Turning this nut clamps the cable of an industrial plug. It works by pushing a ring of eight springy fingers inward.

Measured from the rear end of the plug's housing, positive toward the cable:

- Housing: external thread M36x2, from -14.5 to 0. Ahead of it the neck is Ø34, and a grip rib begins at -29.
- Finger tips: Ø26.8 at +8, bevelled to Ø24.8 at +9. They must be moved at least 4.8 mm inward for the thinnest cable, and be free when the nut is slack.
- Cable: up to 15 mm must pass.
- Torque: 5 N m, by wet hand or by spanner.
- The nut needs a definite end to its travel, and must keep its setting.
- Room: up to 16.5 mm beyond the housing when slack.

Outdoor use. Yearly need: 50,000.

PA6, injection moulded on an unscrewing core, gives thread, cone and grip in one shot and does not corrode.

The cone stands at 40 degrees and narrows from Ø28 to a 16 mm cable entry. Over 7.5 mm of travel its slope allows 7.5 x tan 40° = 6.3 mm. The 16 mm entry ends the fingers' movement at about 5.4 mm, which covers the 4.8 mm needed. At 30 degrees the same travel would give only 4.3 mm.

The thread is 14.5 mm long. Slack, 7 mm of it is engaged; home, all of it is, and the end of the thread meets the housing as the stop. The 2 mm pitch is fine enough on this diameter to hold its setting.

Outside there are six flats, 42 mm apart, for a spanner, with finger flutes between them. At that radius 5 N m is about 240 N round the rim. The flutes run out toward the domed end so that the tool can draw off. A dish in the end face cores out the thick cone.

The part in FreeCAD (millimetres):

```python
"""Gland nut.

z = 0 is the nut's open end, and z points toward the cable. The housing's rear end
is at z = 16.5 when the nut is slack and at z = 24 when it is home.
"""

import math
import FreeCAD as App
import Part
from FreeCAD import Vector

DRAFT = 0.6
SLOPE = math.tan(math.radians(DRAFT))
SHROUD_L = 37
GASKET_T = 2
GASKET_AT = SHROUD_L - 0.5
FLANGE_AT = GASKET_AT + GASKET_T
FLANGE_END = FLANGE_AT + 2.5
GLAND_R = 18
HOUSING_L = 69
NUT_AT, NUT_L, NUT_AF = 93.5, 33, 42
NUT_BAND_R, NUT_BAND_L, NUT_MOUTH_R = 22.9, 8, 21.2
DOME_R, DOME_END_R, DOME_ARC_R, DOME_EDGE_R = 22.2, 19, 105, 5
FLUTES, FLUTE_ANGLE, FLUTE_R, PAD_R, PAD_END = 6, 10, 20.3, 20.9, 17
NUT_THREAD_AT, NUT_TRAVEL = 9.5, 7.5
CONE_R, CONE_AT, CONE_ANGLE, CABLE_R = 14, 24, 40, 8  # closes the claws from 15.5 to under 5 across
DISH_R, DISH_DEPTH = 13, 3.5  # cores out the cone
NUT_THREAD_END = FLANGE_END + HOUSING_L + NUT_TRAVEL - NUT_AT


def polar(r, angle):
    return r * math.cos(math.radians(angle)), r * math.sin(math.radians(angle))


def outline(*corners, level=None):
    """A face through (r, z) corners, or (x, y) corners at a level; a third number rounds that corner."""
    points = [Vector(c[0], 0, c[1]) if level is None else Vector(c[0], c[1], level) for c in corners]
    bends = []
    for i, corner in enumerate(corners):
        p = points[i]
        if len(corner) == 3:
            radius = corner[2]
            a = (points[i - 1] - p).normalize()
            b = (points[(i + 1) % len(points)] - p).normalize()
            half = a.getAngle(b) / 2
            start = p + a * (radius / math.tan(half))
            end = p + b * (radius / math.tan(half))
            middle = p + (a + b).normalize() * (radius / math.sin(half) - radius)
            bends.append((start, middle, end))
        else:
            bends.append((p,))
    edges = []
    for i, bend in enumerate(bends):
        edges.append(Part.LineSegment(bends[i - 1][-1], bend[0]).toShape())
        if len(bend) == 3:
            edges.append(Part.Arc(*bend).toShape())
    return Part.Face(Part.Wire(edges))


def revolve(face):
    return face.revolve(Vector(0, 0, 0), Vector(0, 0, 1), 360)


def hexagon(apothem, z):
    r = apothem / math.cos(math.pi / FLUTES)
    points = [Vector(*polar(r, FLUTE_ANGLE + k * 360 / FLUTES), z) for k in range(FLUTES)]
    return Part.makePolygon(points + points[:1])


floor, throat = NUT_L - 2.5, CONE_AT + (CONE_R - CABLE_R) / math.tan(math.radians(CONE_ANGLE))

# dome, with its top edge rounded
foot, tip = Vector(DOME_R, 0, NUT_BAND_L), Vector(DOME_END_R, 0, NUT_L)
outward = Vector(tip.z - foot.z, 0, foot.x - tip.x).normalize()
centre = (foot + tip) * 0.5 - outward * math.sqrt(DOME_ARC_R**2 - ((foot - tip).Length / 2) ** 2)
edge_z = NUT_L - DOME_EDGE_R
edge_x = centre.x + math.sqrt((DOME_ARC_R - DOME_EDGE_R) ** 2 - (edge_z - centre.z) ** 2)
edge_centre = Vector(edge_x, 0, edge_z)
top = Vector(edge_x, 0, NUT_L)
side = centre + (edge_centre - centre).normalize() * DOME_ARC_R
edge_middle = edge_centre + (top + side - edge_centre * 2).normalize() * DOME_EDGE_R
side_middle = centre + (side + foot - centre * 2).normalize() * DOME_ARC_R
axis_low, axis_high = Vector(0, 0, NUT_BAND_L), Vector(0, 0, NUT_L)
dome = Part.Face(Part.Wire([
    Part.LineSegment(foot, axis_low).toShape(),
    Part.LineSegment(axis_low, axis_high).toShape(),
    Part.LineSegment(axis_high, top).toShape(),
    Part.Arc(top, edge_middle, side).toShape(),
    Part.Arc(side, side_middle, foot).toShape(),
]))
nut = revolve(dome)

# spanner flats
flats = Part.makeLoft([hexagon(NUT_AF / 2, NUT_BAND_L),
                       hexagon(NUT_AF / 2 - NUT_L * SLOPE, NUT_BAND_L + NUT_L)], True, True)
nut = nut.common(flats)

flute = outline((FLUTE_R - 0.3, 0, 2), (FLUTE_R + 2.7, -4.8), (FLUTE_R + 2.7, 4.8), level=NUT_BAND_L)
for k in range(FLUTES):
    angle = FLUTE_ANGLE + k * 360 / FLUTES
    direction = Vector(*polar(-1.2 * SLOPE, angle), 1)
    nut = nut.cut(flute.rotated(Vector(0, 0, 0), Vector(0, 0, 1), angle).extrude(direction * NUT_L))

# band, and the pads in the flutes
nut = nut.fuse(revolve(outline(
    (0, 0), (NUT_BAND_R, 0, 0.5), (NUT_BAND_R - 0.1, NUT_BAND_L, 0.5), (PAD_R, NUT_BAND_L),
    (PAD_R - 0.1, PAD_END), (GLAND_R, PAD_END + 4), (0, PAD_END + 4)))).removeSplitter()

# mouth, thread, stop, cone and cable entry
nut = nut.cut(revolve(outline(
    (0, 0), (NUT_MOUTH_R, 0), (NUT_MOUTH_R - 0.7, NUT_BAND_L / 2, 2), (GLAND_R, NUT_THREAD_AT),
    (GLAND_R, NUT_THREAD_END), (GLAND_R - 1.7, NUT_THREAD_END), (GLAND_R - 1.9, floor, 0.6),
    (CONE_R + 0.8, floor, 0.6), (CONE_R + 0.6, CONE_AT), (CONE_R, CONE_AT), (CABLE_R, throat),
    (CABLE_R, NUT_L - 0.6), (CABLE_R + 0.6, NUT_L), (0, NUT_L))))
nut = nut.cut(revolve(outline(
    (CABLE_R + 2, NUT_L), (DISH_R - 1.2, NUT_L - DISH_DEPTH, 0.4), (DISH_R - 0.2, NUT_L - DISH_DEPTH, 0.4),
    (DISH_R, NUT_L))))

result = nut.removeSplitter()
Part.show(result)
```
